A knob at the back of a clockwork box starts and stops the works. Its 3.95 mm rod slides 9 mm through a wooden wall 6 mm thick, in a 6.4 mm hole; 1 mm of velvet covers the wall, cut away to 8 mm round the hole. This part guides the rod and ends its travel both ways: a clip on the rod meets it inside, and the 9 mm knob meets it outside, with 23 mm between clip and knob. A rubber ring on the rod, 4.5 mm across when free, must grip in every position. It runs from 0 to 10.5 mm inside the wall's outer face. Finger loads only; 150 a year.

The travel fixes the length: 23 mm between clip and knob, less 9 mm of movement, leaves 14 mm. That is 3.5 times the rod's diameter, and the 12.9 mm that the lead-in described below leaves to guide the rod is still 3.3 times, so the rod does not jam when the knob is pulled off-centre.

A flange 9 mm across and 1 mm thick lies on the velvet and covers the raw edge of its 8 mm opening. The remaining 13 mm is 6.3 mm in diameter and is glued into the 6.4 mm hole. It reaches 12 mm inside the wall's outer face, so the rubber ring stays in the bore at both ends of travel.

The bore is reamed to 4 mm. It guides the rod with 0.05 mm of play and squeezes the ring by 0.25 mm all round, which holds the knob where it is left. The ring goes in from the knob's side and stands 0.25 mm proud of the bore all round, so a sharp corner at the bore's outer mouth could cut it. This mouth therefore has a smooth lead-in, 4.8 mm across and narrowing to the bore over 1.1 mm, which the ring enters with 0.15 mm to spare all round. In use the ring stays at least 2 mm inside the flange's face, so it never runs back into the lead-in. Bore, lead-in, body and flange are turned in one chucking from free-cutting brass, which needs no finish where it shows.

The model, in CadQuery:

```python
"""Stop bush. z runs outward from its inner end; the wall's outer face is at z = 12."""

import cadquery as cq

STOP_D = 4
STOP_BUSH_LENGTH = 14


def stepped(*lands, bore=0, edge=0.2):
    """The half section of a shaft or bush from its lands of (diameter, length), with the outside edges of both ends broken; those of a bore stay sharp."""
    points, z = [], 0
    for d, length in lands:
        points += [(d / 2, z), (d / 2, z + length)]
        z += length
    first, last = lands[0][0] / 2, lands[-1][0] / 2
    return [(bore / 2, 0), (first - edge, 0), (first, edge), *points[1:-1], (last, z - edge), (last - edge, z), (bore / 2, z)]


STOP_HOLE = 6.4
STOP_LEAD_IN = (4.8, 1.1)  # diameter and length of the bore's outer mouth, where the rubber ring goes in
STOP_BUSH = [*stepped((STOP_HOLE - 0.1, STOP_BUSH_LENGTH - 1), (9, 1), bore=STOP_D)[:-1],
             (STOP_LEAD_IN[0] / 2, STOP_BUSH_LENGTH), (STOP_D / 2, STOP_BUSH_LENGTH - STOP_LEAD_IN[1])]

result = cq.Workplane("XZ").polyline(STOP_BUSH).close().revolve(360, (0, 0, 0), (0, 1, 0))
```
